You are designing the lobed disc of a robot reducer. Two identical pieces, one turned over, work on opposed eccentrics; 6,000 a year. The disc's centre is the datum.

- Forty 6 mm pins stand round it on a 153 mm circle. The disc orbits by 1.5 mm and must step back one pin per orbit.
- Three roller sets, 38 mm across, run directly in it at radius 43, 120° apart.
- Three posts pass through midway between them, from radius 27 to 61.5 about the pin circle's centre. They turn with the disc but don't orbit. Their flat sides spread 30° either side of the middle line, from a point at radius 11.25; corners are R6.
- Both discs share 22 mm of height between fixed ribs.

Each takes 392 Nm, or 1,960 Nm in a shock. The lobes may add at most half an arc minute of backlash. Profile grinding is bought in, and the piece must be clamped for it by its own body.

One pin more than lobes gives the one-pin step, hence 39 lobes. Rollers and pins both run on the disc itself, so it is 100Cr6, hardened through to 60 HRC.

It is forged, turned and milled, with stock left on the lobes. After hardening, faces and bores are ground, then the lobes are form ground from the finished bores. A play of 0.004 mm gives 2 × 0.004 / 58.5 rad, or 0.47 arc minutes.

The lobes are set a quarter pitch off the bores. Turned over, the disc is then half a pitch out, which is what the opposite eccentric needs.

At 10.9 mm thick, two discs leave 0.2 mm of the 22. The windows are 2.5 mm larger than the posts all round, so 1 mm remains at full orbit. The webs between windows and bores are 5.6 mm. Six 6.6 mm holes take the clamping screws, and a 36 mm hole opens the centre.

The model, in build123d:

```python
"""Cycloid disc."""

import math
from build123d import *

LEAD = 0.5  # chamfer on the roller bores
PINS = 40
LOBES = PINS - 1
PIN_D = 6
PIN_CIRCLE = 153
THROW = 1.5  # of each eccentric
LOBE_PLAY = 0.004  # lobes and pin grooves are form ground, and the pins graded in steps of 0.001 to suit
LOBE_PHASE = 360 / LOBES / 4  # a quarter pitch, so that a disc turned over is its own partner
DISC_T = 10.9
DISC_HOLE = 36
TOOLING_D = 6.6  # holes by which the discs are clamped for cutting and grinding
TOOLING_CIRCLE = 124
TOOLING_ANGLE = 21
WINDOW_PLAY = THROW + 1  # round each post
CRANKS = 3
CRANK_R = 43
LAND_ANGLE = 180 / CRANKS  # the posts lie midway between the cranks
POST_D = (54, 123)
POST_APEX = 11.25
POST_HALF_ANGLE = 30
POST_CORNER = 6
ECCENTRIC_D = 28
ROLLER_D = 5
DISC_BORE = ECCENTRIC_D + 2 * ROLLER_D


def polar(radius, angle, centre=(0, 0)):
    return centre[0] + radius * math.cos(math.radians(angle)), centre[1] + radius * math.sin(math.radians(angle))


CRANK_SPOTS = [polar(CRANK_R, 360 * k / CRANKS) for k in range(CRANKS)]
TOOLING_SPOTS = [polar(TOOLING_CIRCLE / 2, 360 * k / CRANKS + side * TOOLING_ANGLE) for k in range(CRANKS) for side in (-1, 1)]


def lobe_point(turn, inside, phase=LOBE_PHASE):
    """A point that lies so far inside the path of the pins' centres; turn is 0 in a root and 1 in the next."""
    t, r = 2 * math.pi * turn / LOBES, PIN_CIRCLE / 2
    x, y = r * math.cos(t) - THROW * math.cos(PINS * t), r * math.sin(t) - THROW * math.sin(PINS * t)
    nx, ny = r * math.cos(t) - PINS * THROW * math.cos(PINS * t), r * math.sin(t) - PINS * THROW * math.sin(PINS * t)
    x, y = x - inside * nx / math.hypot(nx, ny), y - inside * ny / math.hypot(nx, ny)
    return polar(math.hypot(x, y), math.degrees(math.atan2(y, x)) + phase)


def posts(grown=0):
    """The three posts' outlines, or the windows that are so much larger."""
    apex = POST_APEX - grown / math.sin(math.radians(POST_HALF_ANGLE))
    with BuildSketch() as one:
        Polygon((apex, 0), polar(POST_D[1], -POST_HALF_ANGLE, (apex, 0)), polar(POST_D[1], POST_HALF_ANGLE, (apex, 0)), align=None)
        Circle(POST_D[1] / 2 + grown, mode=Mode.INTERSECT)
        Circle(POST_D[0] / 2 - grown, mode=Mode.SUBTRACT)
        fillet(one.vertices().filter_by(lambda v: abs(v.Y) > 1), POST_CORNER + grown)
    with BuildSketch() as three:
        with PolarLocations(0, CRANKS, LAND_ANGLE):
            add(one.sketch)
    return three.sketch


steps = [(1 - math.cos(math.pi * k / 40)) / 2 for k in range(41)]  # closer in the roots
with BuildPart() as disc:
    with BuildSketch():
        with BuildLine():
            for lobe in range(LOBES):
                Spline(*[lobe_point(lobe + s, PIN_D / 2 + LOBE_PLAY) for s in steps])
        make_face()
        add(posts(WINDOW_PLAY), mode=Mode.SUBTRACT)
        Circle(DISC_HOLE / 2, mode=Mode.SUBTRACT)
        with Locations(*CRANK_SPOTS):
            Circle(DISC_BORE / 2, mode=Mode.SUBTRACT)
        with Locations(*TOOLING_SPOTS):
            Circle(TOOLING_D / 2, mode=Mode.SUBTRACT)
    extrude(amount=DISC_T / 2, both=True)
    chamfer(disc.edges().filter_by(GeomType.CIRCLE).filter_by(lambda e: abs(e.radius - DISC_BORE / 2) < 0.01), LEAD)

result = disc.part
```
